- Job: the pin on a cabinet door that a sprung lock bolt catches. Shutting the door must push the bolt aside by itself.
- Datum: the door's inner face and the pin's axis.
- Door: an M5 stud stands out 8.5 mm. The pin is fitted and removed with the door hung.
- Bolt: 9.6 mm wide, its middle 28 mm from the door. Thrown, its tip stops 3.3 mm short of the axis; it draws back 8 mm. Its tip is sloped on the side toward the door.
- A window in sheet metal, 30 x 21 mm, lies 10 mm from the door; the pin passes through it.
- A sensor may still report "shut" with the door 10 mm open. Until then the bolt must not be able to spring fully out.
- Load: someone pulls at the locked door, 320 N at the pin.
- Hospital indoors, wiped. 400 a year.

The bolt needs a groove to drop into and a head to hold. The groove runs from 20.5 to 33 mm off the door, round a bolt that lies between 23.2 and 32.8, so a shut door has only 0.2 mm of play outward. The neck is 6 mm, 0.3 mm clear of the bolt's tip. The 16 mm head overlaps the bolt by 8 - 3.3 = 4.7 mm.

The pull acts on one side of the head, about 5.6 mm off the axis. On the neck, 320 N gives 85 MPa of bending and 11 of tension, which free-cutting 303 stainless steel carries.

Behind the groove the head stays cylindrical for 8 mm, and then a cone narrows to 4 mm. The bolt rides on them, and cannot spring fully out until the door stands more than 10 mm open. On closing, the cone pushes it aside.

A threaded hole 10 mm deep takes the stud, and a 3 mm cross hole takes a rod to tighten it. All else is round, so it is turned from bar.

The part in build123d (millimetres):

```python
"""Striker. A grooved pin with a cone that pushes the lock's bolt aside."""

from build123d import *

STRIKER_D = 16
STRIKER_NECK = 6
STRIKER_L = (20.5, 33, 51)
STRIKER_THREAD = 10
TOMMY_HOLE = (3, 17)
STRIKER_LAND = 8  # the head keeps the bolt back until the sensor no longer reports the door shut, so that no door that stands ajar reads as locked
EAST = (1, 0, 0)


def facing(point, way, x_dir=None):
    """A place at point whose z axis points that way."""
    return Plane(origin=point, x_dir=x_dir, z_dir=way).location


def rounded(corners, radius=0):
    """A sketch through corners (u, v) or (u, v, radius)."""
    with BuildSketch(mode=Mode.PRIVATE) as outline:
        area = sum(a[0] * b[1] - a[1] * b[0] for a, b in zip(corners, corners[1:] + corners[:1]))
        Polygon(*[c[:2] for c in (corners if area > 0 else corners[::-1])], align=None)
        for u, v, *own in corners:
            if r := own[0] if own else radius:
                fillet(outline.vertices().sort_by_distance((u, v, 0))[0], r)
    return outline.sketch


def holes(places, d, depth):
    with Locations(*places):
        Hole(d / 2, depth)


def turned(profile):
    """Revolves corners (diameter, z) about the z axis."""
    revolve(Plane.XZ * rounded([(d / 2, z) for d, z in profile]), Axis.Z)


neck, head, tip = STRIKER_L
with BuildPart() as pin:
    turned([(0, 0), (STRIKER_D, 0), (STRIKER_D, neck), (STRIKER_NECK, neck), (STRIKER_NECK, head), (STRIKER_D, head), (STRIKER_D, head + STRIKER_LAND), (4, tip), (0, tip)])
    Hole(2.5, STRIKER_THREAD)
    holes([facing((0, 0, TOMMY_HOLE[1]), EAST)], TOMMY_HOLE[0], STRIKER_D)  # it is screwed on and off with the door hung

result = pin.part
```
